- Soft bumper on the side of a carriage that runs past an operator at up to 810 mm/s.
- Behind it lies a flat contact pad, 280 mm high and 125 mm wide, which stops the machine at 50 N. A push anywhere on the bumper has to reach the pad.
- The carriage needs about 65 mm to stop after contact.
- The bumper is held only by its back, on the pad.
- People brush against it all day; sawdust and glue land on it.
- One on each side of the carriage: 60 a year.

The person must meet something soft for as long as the carriage still moves. Soft foam gives way by about 60% of its thickness before it turns hard. A block 72 mm thick would yield 0.6 × 72 = 43 mm, and the carriage would push the last 22 mm of its 65 mm stop against a nearly solid block. So the block is 120 mm thick. That gives 0.6 × 120 = 72 mm of soft travel, 7 mm more than the stop, because thicker foam also yields further before the pad trips. Stopping distance and contact force still have to be measured with that block before the speed is released. The upper cushion, just above this one, is 72 mm thick and has the same stop to soften: its designer is asked for 120 mm too, or it would turn hard too early and lie 48 mm behind this block.

The block is 335 mm long and 170 mm wide and overhangs the pad by 22 to 28 mm all round, so that no hard edge of the pad is exposed. Whether a push on that rim still trips the pad has to be tested. The long corners are rounded to 22 mm. They give a brushing arm no edge to catch, and still leave 126 mm of flat back for the 125 mm pad to be glued on.

The section is constant, so the block is simply sawn to length from a foam bar; a mould would not pay. A sprayed vinyl skin keeps out glue and dust.

The part in CadQuery (millimetres):

```python
"""Lower cushion."""

import cadquery as cq

LOWER_FOAM = dict(type="rect", w=170, h=120, r=22)  # about 60% of h is soft travel, for a stop of 65
LOWER_PAD = (-228, -312, 335)

stock = LOWER_FOAM
length = LOWER_PAD[2]

result = (
    cq.Workplane("XY")
    .rect(stock["w"], stock["h"])
    .extrude(length)
    .edges("|Z")
    .fillet(stock["r"])
)
```
